The rear axle of our vehicle is held sideways by a rod, and the frame end of that rod needs an anchor far below the frame. Your part is that anchor's support.

Datum: the underside of the frame's rear end tube, which is 40 mm square, mild steel, and runs across. The rod's threaded boss, 26 mm across its foot, stands on the part's front face, 378 mm down. The rod's ball is 30 mm ahead of that face and pulls or pushes sideways with 1 kN when a wheel strikes a kerb. A folded bracket, 66 mm high and centred 155 mm down, is joined to the side that faces the vehicle's middle. The rear skirt lies against the plane of the end tube's rear face. Keep within 420 mm of the datum, for ground clearance. It hangs in wheel spray. One per vehicle, 100 a year.

This is a cantilever that is bent sideways and slightly twisted, with things welded to two of its faces. Square tube suits all of that: it has flat faces for the boss and the bracket, and resists twist far better than an open section.

I use the frame's own 40 x 40 x 2 tube in S235, sawn to 398 mm. It matches the end tube's width, so its rear face lies flush for the skirt. The bending moment at the top is 1 kN x 378 mm = 378 N m; over a section modulus of 3,540 mm³ that is 107 MPa. The twist, 1 kN at 50 mm from the axis, adds about 9 MPa of shear.

The length carries the tube 20 mm past the boss's centre, enough for a weld all round its 26 mm foot. The lower end stays open, so water runs out. Both ends are deburred 0.3 mm inside and out, so the post can go in either way up.

The part in CadQuery (millimetres):

```python
"""Rear drop post. It lies along x, with the origin in its middle; in the vehicle it stands upright, with either end against the end tube's underside."""

import cadquery as cq

DECK_Z = 580
EDGE_BREAK = 0.3  # on the cut edges that a hand meets, where a piece is too large to tumble
TUBE = 40
TUBE_T = 2
DECK_T = 2
FRAME_TOP = DECK_Z - DECK_T
FRAME_UNDER = FRAME_TOP - TUBE
REAR_LATERAL_Z = 160


def tube(length, w=TUBE, h=TUBE, t=TUBE_T):
    """Rectangular tube along x."""
    bore = cq.Workplane("XY").box(length, w - 2 * t, h - 2 * t).edges("|X").fillet(0.5 * t)
    return cq.Workplane("XY").box(length, w, h).edges("|X").fillet(1.5 * t).cut(bore)


def drop_post(length):
    """One end stays open; both are deburred, so that it goes in either way up."""
    return tube(length).faces("|X").edges().chamfer(EDGE_BREAK)


def make_rear_drop_post():
    return drop_post(FRAME_UNDER - REAR_LATERAL_Z + TUBE / 2)


result = make_rear_drop_post()
```
